At each corner of a robot's body a flat side panel meets a curved end cap, both 2 mm painted ASA. One piece per corner must tie the two together and hold them to the frame.

Take the frame screw's axis, on the post's outer face, as origin; x points outward, y along the body toward its middle.

- The post is 12.7 mm square and has a 7 mm cross hole. An M5 x 20 screw comes through it from inside.
- The panels' inner face is flat at x 46 for y above 18.65. Below that it curves at radius 68 about (-22, 18.65).
- The seam is 1 mm wide, at y 13.
- The joined panels are lowered over the posts from above as one ring.
- Two corners are mirror images of the other two.
- The panels' own weight, and knocks from passers-by; outdoors.
- 48 a year.

The bracket needs a face that follows both panels and a thread that meets the post. That face is part flat and part curved, so I print it in PA12 and bond it to the panels.

The stem is 16 mm wide and 22 mm high. From 14 mm out it spreads into a foot that covers about 28 mm of the side panel and 36 mm of the cap's curve, so both sides of the seam have a similar bond.

A printed thread would wear when the panels are taken off, so the stem has a 6 mm hole, 11 mm deep, for an 8 mm long M5 insert. The screw leaves 7.3 mm beyond the post to grip it.

The upper and lower edges of the end face have 2 mm chamfers, which lead the bracket over the post as the ring comes down. The piece is the same above and below its middle, so it can be turned over for the mirrored corners, and one shape serves all four.

The part in build123d (millimetres):

```python
"""Corner bracket. Bridges the seam between a side panel and an end cap; origin at the insert."""

import math
from build123d import *

SIDES = (1, -1)  # right, left
FRAME_X = 172
FRAME_Y = 300
POST = 12.7
POST_Y = FRAME_Y - POST / 2
HALF_W, HALF_L, CROWN_R, CORNER_DEPTH, WALL = 220, 355, 1200, 80, 2
CORNER_Y = HALF_L - CORNER_DEPTH
BRACKET_H = 22
INSERT = (6, 8)
DOWN = (Align.CENTER, Align.CENTER, Align.MAX)
CUT = Mode.SUBTRACT


def holes(plane, points, d, depth):
    """Holes that go into the piece against the plane's normal."""
    with Locations(plane), Locations(*points):
        Cylinder(d / 2, depth, align=DOWN, mode=CUT)


def corner(end=0, side=0):
    """Centre x and radius of the corner between the crowned end and the flat side."""
    rest = CROWN_R - end - (HALF_W - side)
    x = ((CROWN_R - CORNER_DEPTH) ** 2 - rest ** 2) / (2 * rest)
    return x, HALF_W - side - x


def end_face(x, inset=0):
    """How far the crowned end stands from the middle of the body, at x."""
    return HALF_L - CROWN_R + math.sqrt((CROWN_R - inset) ** 2 - x ** 2)


def plan(end, side=None):
    """The body's outline from above, drawn in at the ends and at the sides."""
    side = end if side is None else side
    centre, radius = corner(end, side)
    x = centre * (CROWN_R - end) / (CROWN_R - end - radius)
    y, half = end_face(x, end), HALF_W - side
    with BuildSketch() as sketch:
        with BuildLine():
            for s in SIDES:
                RadiusArc((-s * half, -s * CORNER_Y), (-s * x, -s * y), -radius)
                RadiusArc((-s * x, -s * y), (s * x, -s * y), end - CROWN_R)
                RadiusArc((s * x, -s * y), (s * half, -s * CORNER_Y), -radius)
                Line((s * half, -s * CORNER_Y), (s * half, s * CORNER_Y))
        make_face()
    return sketch.sketch


with BuildPart() as part:
    with BuildSketch(), Locations((-FRAME_X, POST_Y)):
        add(plan(WALL))
    with BuildSketch(mode=Mode.PRIVATE) as web:
        Polygon((0, -8), (14, -8), (HALF_W - FRAME_X, -30), (HALF_W - FRAME_X, 42), (HALF_W - FRAME_X - 9, 42), (14, 8), (0, 8), align=None)
    extrude(amount=BRACKET_H / 2, both=True)
    extrude(web.sketch, BRACKET_H, both=True, mode=Mode.INTERSECT)
    chamfer(part.faces().sort_by(Axis.X)[0].edges().filter_by(Axis.Y), 2)  # leads it over the post
    holes(Plane.YZ.reverse(), [(0, 0)], INSERT[0], INSERT[1] + 3)

result = part.part
```
